A status light shows through a slot in the front of a vacuum station's white housing, and this piece fills the slot and holds the lamp. Measured from the seam between the upper and lower shells and from the flat outer face, the slot is open at the seam, 29.1 mm wide there, 26.1 mm wide at its top 7 mm up, with 2.5 mm corners. The upper shell is 3 mm thick, but its inside is cut back to leave 1.55 mm for the first 8.2 mm above the seam; the lower shell's matching lap is left out over a width of 40 mm. The lamp is a 3 mm LED with leads, centred 4 mm above the seam and put in from inside. The slot should look dark when the lamp is off. 60,000 a year.

Dark-tinted polycarbonate passes the LED's light and looks black without it, so lens and lamp holder can be a single injection moulding.

The visible part is 3 mm thick and lies flush with the shell. It is 0.05 mm smaller than the slot on each side, and because the slot is open at the seam, it slides in from there before the shells are joined.

Behind it is a flange of 36 × 14 mm, 1.4 mm thick. Its height matters: up to 8.2 mm the shell is cut back and offers no seat, so the flange reaches on to 14 mm and is bonded where the wall is full. Its width passes through the gap in the lower shell's lap.

A tube 6 mm across stands on the flange with a 3.1 mm bore for the LED. The bore stops 4.4 mm behind the face, so the light spreads a little before it reaches the front.

The model, in FreeCAD:

```python
"""Indicator lens. z points up, with the seam at z = 171; the outer face lies at y = 161 and looks to -y."""

import math
import FreeCAD as App
import Part
from FreeCAD import Vector

DRAFT = 0.6  # degrees, on moulded walls that give no other
TOWER_Y = 251
TOWER_DEPTH = 90
SHELL = 3
SEAM_Z = 171
LAP = 8

LENS_Y, LAMP_Z = TOWER_Y - TOWER_DEPTH, SEAM_Z + 4
FLANGE = 1.4
BOSS_Y = LENS_Y + SHELL + FLANGE
BOSS_LENGTH = LENS_Y + 9.4 - BOSS_Y
Y_DIR = Vector(0, 1, 0)


def indicator_outline():
    points = [(-14.5, SEAM_Z), (14.5, SEAM_Z), (13, SEAM_Z + 7), (-13, SEAM_Z + 7)]
    corners = [Vector(x, LENS_Y, z) for x, z in points]
    return Part.Face(Part.makePolygon(corners + corners[:1]))


def make_indicator_lens():
    # Window, with its two upper corners rounded
    window = indicator_outline().extrude(Y_DIR * SHELL)
    upper = [e for e in window.Edges
             if e.CenterOfMass.z > SEAM_Z + 6.9 and abs(e.CenterOfMass.x) > 12.9]
    window = window.makeFillet(2.5, upper)

    # Flange behind the window
    flange = Part.makeBox(36, FLANGE, LAP + 6, Vector(-18, LENS_Y + SHELL, SEAM_Z))
    flange = flange.makeFillet(1, [e for e in flange.Edges if abs(e.Length - FLANGE) < 1e-4])

    # Drafted screw boss and its hole
    base = Vector(0, BOSS_Y, LAMP_Z)
    tip_radius = 3 - BOSS_LENGTH * math.tan(math.radians(DRAFT))
    boss = Part.makeCone(3, tip_radius, BOSS_LENGTH, base, Y_DIR)
    hole = Part.makeCylinder(3.1 / 2, BOSS_LENGTH + 1, base, Y_DIR)

    return window.fuse(flange).fuse(boss).cut(hole).removeSplitter()


result = make_indicator_lens()
Part.show(result)
```
